This double gear is the middle reduction in the gearbox of a robot vacuum's drive wheel. It turns on a fixed 2 mm steel pin between two thrust faces 9.3 mm apart. Heights count from the inboard face.

- Driven by an acetal pinion: module 0.6, 12 teeth, shift +0.3, 18.0 mm away, at heights 2.7 to 9.2 mm.
- Drives an acetal wheel: module 0.8, 52 teeth, shift −0.3, 25.6 mm away, at heights 0.3 to 5.6 mm.
- Reduction from the driving pinion: 4:1. It must mesh with the last wheel at 52:12.
- Up to height 2.7 mm, another wheel's teeth pass 6.6 mm from the pin's axis. The case wall is 15.5 mm away.
- The last wheel's torque peaks at 0.5 N·m; this gear turns at about 350 rpm.
- Greased, closed case; 400,000 a year.

The ratios give 48 teeth of module 0.6 and 12 teeth of module 0.8, with shifts of −0.3 and +0.3 to suit the mates. Both mates are acetal, so this gear is nylon: unlike plastics wear each other less.

The small gear must sit inboard, where the last wheel runs. Its tip radius is 5.8 mm, which passes the neighbouring teeth at 6.6 mm. It is 6.1 mm long and covers the whole 5.3 mm face of its mate. The large gear fills the last 3 mm, and its 14.8 mm tip radius clears the case.

The peak tooth force is 0.5/0.0208 = 24 N. With a form factor of 0.3 the root sees 24/(5.3 × 0.8 × 0.3) = 19 MPa.

With the larger gear at one end, both sets of teeth draw from one mould half, in one shot. The 2.2 mm bore runs on the pin, and the total length of 9.1 mm leaves 0.2 mm of end play.

The model, in build123d:

```python
"""Second gear."""

import math
from functools import cache
from build123d import *

SIDES = (1, -1)  # left, right


def step(start, length, angle):
    """The point that lies at this distance and angle from another."""
    return start[0] + length * math.cos(math.radians(angle)), start[1] + length * math.sin(math.radians(angle))


RUN = 0.2
PRESSURE, BACKLASH = 20, 0.06
GEAR_PIN = (2, 14)
SECOND_WHEEL, SECOND_PINION = (0.6, 48, -0.3), (0.8, 12, 0.3)
GEAR_LOW = 2.2
GEAR_HIGH = 11.3
CASE_W = 13.4


def peg(at, d, z0, z1, slope=0):
    """A round of this diameter at z0, which narrows by the slope toward z1."""
    start, length = Plane((*at[:2], z0), z_dir=(0, 0, 1 if z1 > z0 else -1)), abs(z1 - z0)
    if slope:
        return Solid.make_cone(d / 2, d / 2 - length * math.tan(math.radians(slope)), length, start)
    return Solid.make_cylinder(d / 2, length, start)


def cut(*features):
    add(list(features), mode=Mode.SUBTRACT)


@cache
def teeth(gear):
    """Involute spur teeth; one of them points along x."""
    module, count, shift = gear
    pressure, pitch = math.radians(PRESSURE), module * count / 2
    base, root, tip = pitch * math.cos(pressure), pitch - module * (1.25 - shift), tip_radius(gear)
    involute = lambda angle: math.tan(angle) - angle
    half = (module * (math.pi / 2 + 2 * shift * math.tan(pressure)) - BACKLASH) / 2 / pitch + involute(pressure)
    low, edges = max(root, base), []
    at = lambda r, k, side: step((0, 0), r, 360 * k / count + side * math.degrees(half - involute(math.acos(min(base / r, 1)))))
    for k in range(count):
        for side in SIDES:
            edges.append(Edge.make_three_point_arc(at(low, k, side), at(0.6 * low + 0.4 * tip, k, side), at(tip, k, side)))
            if low > root:
                edges.append(Edge.make_line(at(root, k, side), at(low, k, side)))
        edges += [Edge.make_line(at(tip, k, -1), at(tip, k, 1)), Edge.make_line(at(root, k, 1), at(root, k + 1, -1))]
    return Face(Wire.combine(edges)[0])


def tip_radius(gear):
    module, count, shift = gear
    return module * (count / 2 + shift + (0.9 if shift > 0 else 1))


def spur_cluster(*stages):
    """Gears (gear, from, to) in one piece, which runs on a steel pin."""
    with BuildPart() as cluster:
        for gear, z0, z1 in stages:
            extrude(Pos(0, 0, z0) * teeth(gear), z1 - z0, dir=(0, 0, 1))
        cut(peg((0, 0), GEAR_PIN[0] + RUN, -1, CASE_W))
    return cluster.part


result = spur_cluster((SECOND_PINION, 0, GEAR_HIGH - GEAR_LOW - 3), (SECOND_WHEEL, GEAR_HIGH - GEAR_LOW - 3, GEAR_HIGH - GEAR_LOW))
```
